The rear end of a 100 W servo motor needs a lid over its encoder. It stands on a shield 42 mm square with hollowed corners, round a register 34.96 mm across and 1.5 mm high. Measured from that face, the circuit board's back is at 11.1 mm, and a loop of its lead, 24 mm across, lies at 27 mm. Four M2.5 x 45 screws hold the lid, 17.7 and 9.4 mm from the axes in a pinwheel, and must reach 4.5 mm past the 5.5 mm shield. On top, the lead leaves through a 7 mm hole at 27 mm, under a cable hood held by two 2.2 mm thread-forming screws at 32.5 mm, 11 mm apart. Dusty indoor air, warm motor; 500 a year.

Thin walls, bosses and ribs in one piece call for injection moulding, in flame-retardant PBT with 30% glass, which stays stiff on a warm motor. Walls are 1.5 mm and the floor 2 mm, with half a degree of draft. The lid is 37 mm deep, so the lead's loop lies free between board and floor.

Four ribs, one in each corner, centre it on the register with about 0.1 mm of play; they are easier to hold to size than a full ring. The long screws sink 2 mm into notches, so 35 mm of lid and 5.5 of shield leave the 4.5 mm of thread asked for. Their bosses are only 8 mm long, floor included, to avoid deep thin cores. Local pads, 4.4 mm deep at the screws, give the hood's screws something to bite. The holes on top need one side core in the mould. Inside corners, except at bosses and pads, are rounded by half the wall or more.

CAD program (FreeCAD, mm):

```python
"""Encoder cover 100 W."""

import math

import FreeCAD as App
import Part
from FreeCAD import Vector

CLEARANCE = {2: 2.4, 2.5: 3.0, 3: 3.4, 5: 5.5, 6: 6.4}
CAP_HEAD = {2: (3.8, 1.5), 2.5: (4.5, 2), 3: (5.5, 2.5), 5: (8.5, 4)}  # ISO 4762: head, key
SHIELD_T = 5.5
COVER_FLOOR, COVER_DRAFT, COVER_RIB_W, COVER_PLAY = 2, 0.5, 0.9, 0.1
COVER_CORNER_R, COVER_EDGE_R = 1.2, 0.8
COVER_BOSS_WALL = 1.25
TAPPING_D = 2.2
TAPPING_PILOT = 1.75
TAPPING_PAD = 4.7
SIGNAL_HOLE_BACK = 10
SIGNAL_HOLE_D = 7
FLUTE_EDGE_R = 3


class Hood:
    """A cable hood. Its front wall is at station z."""

    def __init_subclass__(h):
        h.screw_y = h.width / 2 - h.screw_in


class EncoderHood100(Hood):
    z, width, screw_x, screw_in = 85, 22, 21, 5.5


class MotorSize:
    """What follows from a motor's table. Stations count from the mounting face toward the encoder."""

    def __init_subclass__(m):
        m.shield_z = m.flange_t + m.housing_l
        m.cover_z = m.shield_z + SHIELD_T
        m.length = m.cover_z + m.cover_l
        m.notch_r = CAP_HEAD[m.tie][0] / 2 + 0.25
        m.cover_fillet, m.cover_corner_r = m.cover_wall / 2, m.cover_wall / 2 + 0.4


class Motor100(MotorSize):
    side, flat = 42, 25
    flange_t, housing_l, cover_l = 6, 62, 37
    flute_bevel = 4.8
    tie, rear_tie_at, cover_hand, cover_notch = 2.5, (17.7, 9.4), -1, 2
    cover_wall, cover_boss_l = 1.5, 8
    stator_d = 35
    encoder_hood = EncoderHood100


# A profile is a list of arcs (x, y, radius, from, to), counterclockwise, joined by
# straight lines. The angles are those of the outward normal; hollow arcs have a
# negative radius.


def section(arcs, inset, z):
    """The wire of a profile at height z, moved inward by inset."""
    runs = []
    for x, y, radius, start, end in arcs:
        points = []
        for angle in (start, (start + end) / 2, end):
            a = math.radians(angle)
            points.append(Vector(x + (radius - inset) * math.cos(a), y + (radius - inset) * math.sin(a), z))
        runs.append(points)
    edges = []
    for i, points in enumerate(runs):
        edges.append(Part.Arc(*points).toShape())
        following = runs[(i + 1) % len(runs)][0]
        if points[2].distanceToPoint(following) > 1e-6:
            edges.append(Part.LineSegment(points[2], following).toShape())
    return Part.Wire(edges)


def tapered(arcs, z, length, taper):
    """A profile drawn out from z by length, up or down, and narrowing by taper."""
    inset = abs(length) * math.tan(math.radians(taper))
    return Part.makeLoft([section(arcs, 0, z), section(arcs, inset, z + length)], True, True)


def four_quarters(arcs):
    """The whole profile from its first quarter."""
    profile = []
    for turn in (0, 90, 180, 270):
        profile += [(x, y, r, start + turn, end + turn) for x, y, r, start, end in arcs]
        arcs = [(-y, x, r, start, end) for x, y, r, start, end in arcs]
    return profile


def rounded_rectangle(x, y, width, height, radius):
    dx, dy = width / 2 - radius, height / 2 - radius
    return [
        (x + dx, y + dy, radius, 0, 90),
        (x - dx, y + dy, radius, 90, 180),
        (x - dx, y - dy, radius, 180, 270),
        (x + dx, y - dy, radius, 270, 360),
    ]


def pinwheel(first, hand=1):
    """Four screws of a motor, one beside each corner."""
    x, y = first[0], hand * first[1]
    return [(x, y), (-y, x), (-x, -y), (y, -x)]


def flutes(m):
    """The four hollowed corners, which leave room for the mounting screws: centre of the first rounding of their bevel."""
    y = m.flat / 2 + FLUTE_EDGE_R
    x = m.flat + m.flute_bevel + FLUTE_EDGE_R * math.sqrt(2) - y
    return x, y


def fluted_square(m, corner_r):
    x, y = flutes(m)
    far, near = m.side / 2 - corner_r, m.flat / 2 - corner_r
    return four_quarters([
        (far, near, corner_r, 0, 90),
        (x, y, -FLUTE_EDGE_R, 90, 45),
        (y, x, -FLUTE_EDGE_R, 45, 0),
        (near, far, corner_r, 0, 90),
    ])


def room_plan(m):
    """The plan of a moulded room with its corners rounded."""
    x, y = flutes(m)
    r, flute_r = m.cover_corner_r, FLUTE_EDGE_R + m.cover_wall
    # the outer corners run straight into the rounding of the flutes
    far = m.side / 2 - m.cover_wall - r
    near = y - math.sqrt((flute_r + r) ** 2 - (x - far) ** 2)
    meet = math.degrees(math.atan2(y - near, x - far))
    # ribs centre the cover on the rear shield
    diagonal = math.sqrt(2)
    rib = (m.stator_d / 2 + COVER_PLAY + COVER_RIB_W / 2) / diagonal
    root = (m.flat + m.flute_bevel) / diagonal - m.cover_wall - r
    beside = COVER_RIB_W / 2 + r
    root_far, root_near = (root + beside) / diagonal, (root - beside) / diagonal
    return four_quarters([
        (far, near, r, 0, meet),
        (x, y, -flute_r, meet, 45),
        (root_far, root_near, r, 45, 135),
        (rib, rib, -COVER_RIB_W / 2, 135, -45),
        (root_near, root_far, r, -45, 45),
        (y, x, -flute_r, 45, 90 - meet),
        (near, far, r, 90 - meet, 90),
    ])


def cover_ties(m):
    return pinwheel(m.rear_tie_at, m.cover_hand)


def hood_screws(h):
    """(x, station) of a hood's two screws."""
    return [(side * h.screw_y, h.z + h.screw_x) for side in (-1, 1)]


def tie_corners(m, hand, radius, z, length, taper):
    """The four corners of a cover that lie round one pinwheel of screws, to radius from each."""
    x, y = m.rear_tie_at[0] + radius, hand * (m.rear_tie_at[1] + radius)
    corner = tapered(rounded_rectangle(x, y, 4 * radius, 4 * radius, radius), z, length, taper)
    return [corner.rotated(Vector(0, 0, 0), Vector(0, 0, 1), turn) for turn in (0, 90, 180, 270)]


def fillet_top(solid, z, radius):
    return solid.makeFillet(radius, [e for e in solid.Edges if e.CenterOfMass.z > z - 0.01])


def cover_outside(m):
    body = tapered(fluted_square(m, COVER_CORNER_R), 0, m.cover_l, COVER_DRAFT)
    body = fillet_top(body, m.cover_l, COVER_EDGE_R)
    return body.cut(tie_corners(m, m.cover_hand, m.notch_r, m.cover_l, -m.cover_notch, 1))


def cover_room(m):
    """The inside of an encoder cover, rounded by half its wall, with the holes that run along it"""
    depth, hole_r, slope = m.cover_l - COVER_FLOOR, CLEARANCE[m.tie] / 2, math.tan(math.radians(COVER_DRAFT))
    screws = hood_screws(m.encoder_hood)
    hole_l, boss_r = m.cover_l - m.cover_notch, m.notch_r + COVER_BOSS_WALL
    room = tapered(room_plan(m), 0, depth, COVER_DRAFT)
    room = fillet_top(room, depth, m.cover_fillet)
    # short bosses of the screws
    room = room.cut(tie_corners(m, m.cover_hand, boss_r, depth, COVER_FLOOR - m.cover_boss_l, COVER_DRAFT))
    # pads for the hood's screws
    pad_l = screws[0][1] - m.cover_z - TAPPING_PAD / 2 - depth
    room = room.cut([
        tapered(rounded_rectangle(x, m.side / 2, 2 * TAPPING_D, 2 * TAPPING_PAD, 1), depth, pad_l, COVER_DRAFT)
        for x, _ in screws
    ])
    holes = [Part.makeCone(hole_r + slope * hole_l, hole_r, hole_l, Vector(x, y, 0)) for x, y in cover_ties(m)]
    return room.fuse(holes).removeSplitter()


def cover_top_holes(m):
    """(diameter, place) of the holes under the encoder's hood."""
    holes = [(TAPPING_PILOT, x, z) for x, z in hood_screws(m.encoder_hood)] + [(SIGNAL_HOLE_D, 0, m.length - SIGNAL_HOLE_BACK)]
    return [(d, Vector(x, m.side / 2, z - m.cover_z)) for d, x, z in holes]


m = Motor100

outside, room = cover_outside(m), cover_room(m)
cover = outside.cut(room)
for d, place in cover_top_holes(m):
    cover = cover.cut(Part.makeCylinder(d / 2, TAPPING_PAD + 1, place, Vector(0, -1, 0)))

result = cover.removeSplitter()
Part.show(result)
```
